Crews change the battery of a small aircraft through an opening in its nose, and this lid must come off without tools and keep rain out. In mm, x forward and z up, the opening runs from x 18.5 to 158 and is 70 wide, in a seat that falls forward at 10° from z 190 at x 0; a 3 thick foam ring lies in a 1.3 deep rebate round it and wants squeezing by a third, while the body's crown, which the lid continues from x 4 to 168, drops from about z 202 to 182. At the front a pocket 16.6 wide reaches 3.3 beyond x 168 between z 172.5 and 176.1, at the rear an M3 thumb screw with a 6 mm collar and 16 mm shank enters an insert at x 10.5, z 186.5, and the battery's pull loop stands up to z 184.5 at x 84; 60 lids a year, loaded mainly by the foam.

One screw is quickest, so the front end hooks in: a tongue 16 mm wide and 2 mm thick reaches 3 mm into the pocket, and the thumb screw pulls the rear down. The lid is sintered in PA12, crown up, which gives the curved crown without a mould.

Its walls are 1.1 mm thick. The underside is a rim that stops 0.7 mm above the seat. With the 1.3 mm rebate that leaves 2 mm for the 3 mm foam, a squeeze of one third. The rim alone wouldn't keep that gap at the rear: the thumb screw could pull the lid down on to the seat and crush the foam there to 1.3 mm, a squeeze of 57%. So the screw's column has a foot 8 mm across and 0.7 mm long, round the screw's hole, that rests on the seat behind the foam. Inside the rim the lid is open below, so the pull loop has room to stand.

The screw passes an 11 mm column with a 3.4 mm hole. A 6.6 mm recess takes its collar down to z 199, where the 16 mm shank reaches 3.5 mm into the insert. A 0.3 mm gap at each end lets the lid tilt in and out.

The model, in CadQuery:

```python
"""Hatch."""

import math
import cadquery as cq

FAR = 1200  # beyond any piece
M3_CLEAR = 3.4
POD_ROWS = [
    (-372, 16, 107, 158, 128, 2.0, 2.0),
    (-366, 25, 103, 169, 135, 2.1, 2.0),
    (-355, 35, 97, 179, 140, 2.3, 2.0),
    (-335, 46, 86, 188, 142, 2.5, 2.1),
    (-300, 55, 67, 196, 138, 2.6, 2.4),
    (-262, 60, 49, 202, 132, 2.6, 2.6),
    (-170, 62, 48, 209, 128, 2.6, 2.6),
    (-70, 62, 48, 208, 128, 2.6, 2.6),
    (10, 60, 50, 202, 128, 2.5, 2.6),
    (75, 57, 58, 195, 129, 2.4, 2.5),
    (140, 50, 76, 186, 132, 2.3, 2.3),
    (180, 42, 87, 180, 135, 2.1, 2.1),
    (215, 32, 102, 171, 138, 2.0, 2.0),
    (240, 23, 116, 162, 139, 2.0, 2.0),
]
THRUST_Z = POD_ROWS[-1][4]
WALL, BELLY_Z = 1.1, 53
SPLIT_X = 4
SEAM = 0.3
HATCH_END, HATCH_Z, HATCH_SLOPE = 168, 190, 10  # the seat falls forward from this height at x = 0
OPENING_X, OPENING_WIDTH, OPENING_CORNER = (18.5, 158), 70, 12
HATCH_GAP = 0.7
HATCH_SCREW_X = 10.5
HATCH_SCREW_Z = 199
HATCH_TONGUE = (3, 16, (174, 176))  # reach, width, z


def wider(span, by):
    return span[0] - by, span[1] + by


def block(xs, width, zs, corner):
    """A box between limits, its upright edges rounded by corner."""
    return (
        cq.Workplane(origin=(xs[0], 0, zs[0]))
        .box(xs[1] - xs[0], width, zs[1] - zs[0], centered=(False, True, False))
        .edges("|Z")
        .fillet(corner)
    )


def even(rows, count):
    """Rows at even steps, on curves that pass through the given ones and never overshoot them."""
    steps = [math.hypot(b[0] - a[0], 2 * max(abs(v - u) for u, v in zip(a[1:4], b[1:4]))) for a, b in zip(rows, rows[1:])]
    rates = [[(v - u) / h for u, v in zip(a, b)] for a, b, h in zip(rows, rows[1:], steps)]
    slopes = [rates[0], *([2 * p * q / (p + q) if p * q > 0 else 0 for p, q in zip(a, b)] for a, b in zip(rates, rates[1:])), rates[-1]]
    out = []
    for i in range(count):
        s, k = i * sum(steps) / (count - 1), 0
        while k < len(steps) - 1 and s > steps[k]:
            s, k = s - steps[k], k + 1
        t, h = s / steps[k], steps[k]
        out.append([(1 + 2 * t) * (1 - t) ** 2 * a + t * (1 - t) ** 2 * h * p + t * t * (3 - 2 * t) * b + t * t * (t - 1) * h * q
                    for a, b, p, q in zip(rows[k], rows[k + 1], slopes[k], slopes[k + 1])])
    return out


def pod_body(inset):
    """The pod with its flat belly, drawn in all round by inset."""
    rows, sections = even(POD_ROWS, 30), []
    for k, (x, width, bottom, top, widest, above, below) in enumerate(rows):
        back, ahead = rows[max(k - 1, 0)], rows[min(k + 1, len(rows) - 1)]
        side, under, over = (inset * math.hypot(1, (ahead[i] - back[i]) / (ahead[0] - back[0])) for i in (1, 2, 3))
        points = []
        for step in range(24):
            c, s = math.cos(step * math.pi / 12), math.sin(step * math.pi / 12)
            full, height = (above, top - over - widest) if s > 0 else (below, widest - bottom - under)
            r = (abs(c) ** full + abs(s) ** full) ** (-1 / full)
            points.append(cq.Vector(x, (width - side) * r * c, widest + height * r * s))
        edge = cq.Edge.makeSpline(points, periodic=True, parameters=list(range(25)))
        sections.append(cq.Wire.assembleEdges([edge]))
    belly = cq.Workplane().box(2 * FAR, 2 * FAR, BELLY_Z + inset, centered=(True, True, False))
    return cq.Workplane(obj=cq.Solid.makeLoft(sections)).cut(belly)


def above_seat(xs, lift):
    """All that lies between two stations and more than lift above the hatch's sloping seat."""
    slope = math.radians(HATCH_SLOPE)
    start, end = (HATCH_Z - x * math.tan(slope) + lift / math.cos(slope) for x in xs)
    return (
        cq.Workplane("XZ")
        .polyline([(xs[0], start), (xs[1], end), (xs[1], FAR), (xs[0], FAR)])
        .close()
        .extrude(FAR, both=True)
    )


xs = wider((SPLIT_X, HATCH_END), -SEAM)
reach, width, zs = HATCH_TONGUE
screw = cq.Workplane(origin=(HATCH_SCREW_X, 0, 0))

room = (
    above_seat(wider(xs, -WALL), HATCH_GAP + WALL)
    .union(block(OPENING_X, OPENING_WIDTH, (THRUST_Z, FAR), OPENING_CORNER))
    .intersect(pod_body(WALL))
    .cut(screw.circle(11 / 2).extrude(FAR, both=True))
)

# rests on the seat, so that the screw can't crush the foam
foot = above_seat(xs, 0).intersect(
    screw.workplane(offset=THRUST_Z).circle(8 / 2).extrude(HATCH_SCREW_Z - THRUST_Z)
)

hatch = (
    pod_body(0)
    .intersect(above_seat(xs, HATCH_GAP))
    .cut(room)
    .union(foot)
    .union(block((xs[1] - WALL, HATCH_END + reach), width, zs, 1))
    .cut(screw.circle(M3_CLEAR / 2).extrude(FAR, both=True))
    .cut(screw.workplane(offset=HATCH_SCREW_Z).circle(6.6 / 2).extrude(FAR - HATCH_SCREW_Z))
)

result = hatch
```
